Holder for the fixed electrode shank of a spot-welding gun. It passes force, current and cooling water. Datum: the arm's seat face, on the electrode axis.

- Arm: aluminium pad 72 across, centring bore 30, 6 deep, with a 0.8 chamfer at its mouth, six M6 threads on a 59 circle. No water may enter the arm.
- Shank: 1:10 taper, 25 at its mouth, 25 long; the mouth is 92 from the seat. Its bore is 12.
- A cooling tube, 8 outside and 6 bore, is bonded in and ends 58 behind the mouth. Water goes up the tube and back round it.
- Two elbows, M14 x 1.5, studs 8 long, hexagon 17, both on one side.
- 6 l/min; 4,500 N per weld, 6,500 peak; 3.3 kA heating current.

Spatter all round. 300 a year.

Current and heat both ask for copper. The piece is round, so it is turned and taper bored; the port faces are then milled and the water ways drilled in a jig.

A flange 72 mm across and 12 thick sits on the arm, centred by a 5 mm spigot and held by six M6. Its contact, between the chamfers of rim and bore and less the screw holes, is about 2,970 mm². It carries 3.3 kA at 1.1 A/mm², and is silvered. The body is 48 mm across and narrows to 36 at the mouth, to clear panels.

All water stays inside. A 12 mm chamber runs 46 mm deep; from there an 8.1 mm bore holds the tube and goes on to 68. The inlet meets it at 63, behind the tube's end, and the outlet meets the chamber at 40. The ring round the tube is 63 mm², so 6 l/min flows at 1.6 m/s.

The ports lie 23 mm apart, which leaves room for 21 mm spot faces and the 17 mm hexagons.

CAD program (CadQuery, mm):

```python
"""Fixed adapter. The origin is the middle of the taper's mouth, and +z points out of it; the arm's seat face lies at z = -92. The ports face +x."""

import math
import cadquery as cq

PITCH = {14: 1.5}               # M14 is the fine thread of the water elbows
CLEAR = {6: 6.6}
DRILL_POINT = 118
EDGE = 0.5                      # chamfer of turned edges
SLIP = 0.05                     # a spigot is this much smaller than its seat

ADAPTER_R, ADAPTER_D, ADAPTER_T, ADAPTER_CIRCLE, ADAPTER_SPIGOT = 24, 72, 12, 59, (30, 5)
FIXED_ADAPTER = 92
STUB_D = 25
STUB_L = 25
SHANK_BORE = 12
TAPER_PILOT = (20, STUB_L + 5)
TAPER_SEAT = [(STUB_D / 2, 0), (STUB_D / 2 - (STUB_L + 3) / 20, -STUB_L - 3)]
TUBE_D = 8
CHAMBER_DEPTH = 46
FEED_DEPTH = 68
PORT_DEPTHS = (40, 63)
PORT_FACE = 21
PORT_THREAD = 14
PORT_BORE = 8


def turned(section):
    """Revolves a section of (radius, length) corners about the z axis."""
    return cq.Workplane("XZ").polyline(section).close().revolve(360, (0, 0), (0, 1))


def drill(d, depth):
    """What a drill takes away, under z = 0."""
    tip = d / 2 / math.tan(math.radians(DRILL_POINT / 2))
    return turned([(0, 0), (d / 2, 0), (d / 2, -depth), (0, -depth - tip)])


length = FIXED_ADAPTER
spigot, depth = (ADAPTER_SPIGOT[0] - SLIP) / 2, ADAPTER_SPIGOT[1]

adapter = turned([
    (0, -length - depth), (spigot, -length - depth), (spigot, -length),
    (ADAPTER_D / 2, -length), (ADAPTER_D / 2, ADAPTER_T - length), (ADAPTER_R, ADAPTER_T - length),
    (ADAPTER_R, -20), (ADAPTER_R - 6, 0), (0, 0),
])
adapter = adapter.faces("<Z").edges().chamfer(EDGE)
adapter = adapter.edges(cq.selectors.RadiusNthSelector(-1)).chamfer(EDGE)

# the taper and its pilot
adapter = adapter.cut(turned([(0, 0), *TAPER_SEAT, (0, TAPER_SEAT[-1][1])]))
adapter = adapter.cut(drill(*TAPER_PILOT))

# the screws of the adapter
screws = (
    cq.Workplane("XY", origin=(0, 0, -length))
    .polarArray(ADAPTER_CIRCLE / 2, 30, 360, 6)
    .circle(CLEAR[6] / 2)
    .extrude(ADAPTER_T)
)
adapter = adapter.cut(screws)

# the ways of the cooling water
ports = [(0, -port_depth) for port_depth in PORT_DEPTHS]
port_plane = cq.Workplane("YZ", origin=(PORT_FACE, 0, 0))
spot_faces = port_plane.pushPoints(ports).circle(21 / 2).extrude(4)
threads = port_plane.pushPoints(ports).circle(PORT_THREAD / 2).extrude(-9)
adapter = adapter.cut(spot_faces).cut(threads)

adapter = adapter.cut(drill(SHANK_BORE, CHAMBER_DEPTH))
adapter = adapter.cut(drill(TUBE_D + 0.1, FEED_DEPTH - CHAMBER_DEPTH).translate((0, 0, -CHAMBER_DEPTH)))

thread_pilot = drill(PORT_THREAD - PITCH[PORT_THREAD], 9 + 3 * PITCH[PORT_THREAD])
port_bore = drill(PORT_BORE, PORT_FACE)
for port_depth in PORT_DEPTHS:
    for tool in (thread_pilot, port_bore):
        adapter = adapter.cut(tool.rotate((0, 0, 0), (0, 1, 0), 90).translate((PORT_FACE, 0, -port_depth)))

result = adapter
```
